- The tip of a dial indicator comes down on this part when a boring quill reaches its set depth. The operator turns it by finger to bring the dial to zero.
- Datum: the top face of a steel stop block, with an M8 × 1 thread 10 mm deep, its axis vertical and in line with the indicator.
- The block reaches 10 mm from that axis to the front and to both sides.
- Behind, an upright plate stands 22 mm from the axis and rises 10 mm above the datum.
- Adjustment: 2 mm upward from the datum.
- Load: the indicator's own spring, a few newtons, many times a day. The tip is 4 mm across.
- Chips and cutting oil are about.
- 40 a year.

This is a fine screw with a large head. One turn of M8 × 1 lifts it 1 mm. With a head of 42 mm, 1.3 mm at the rim moves the face by 0.01 mm, which a finger can do.

The head can't be much larger, as 21 mm of radius leaves 1 mm to the plate behind. At the front and sides it overhangs the block by 11 mm, so there is an edge to push. It is 6 mm thick.

The thread is 8 mm long, with a 6.5 mm neck under the head so that the head can close on the block. Raised by 2 mm, the screw still has its whole thread in the block.

I turn it from C45 bar. The load is slight, but the tip always lands on the same spot and would wear a dimple there, so the face is hardened.

The model, in OpenSCAD:

```openscad
// Depth anvil.

$fn = 180;

// A shaft along z through steps [diameter, end], chamfered at both ends.
module stepped(start, steps, lead = 0.8) {
    last = len(steps) - 1;
    r0 = steps[0][0] / 2;
    r1 = steps[last][0] / 2;
    end = steps[last][1];

    rotate_extrude()
        polygon([
            [0, start],
            [r0 - lead, start],
            [r0, start + lead],
            // shoulders between neighbouring steps
            for (k = [0 : last - 1]) each [
                [steps[k][0] / 2, steps[k][1]],
                [steps[k + 1][0] / 2, steps[k][1]]
            ],
            [r1, end - lead],
            [r1 - lead, end],
            [0, end]
        ]);
}

stepped(-10, [[8, -2], [6.5, 0], [42, 6]], lead = 0.6);
```
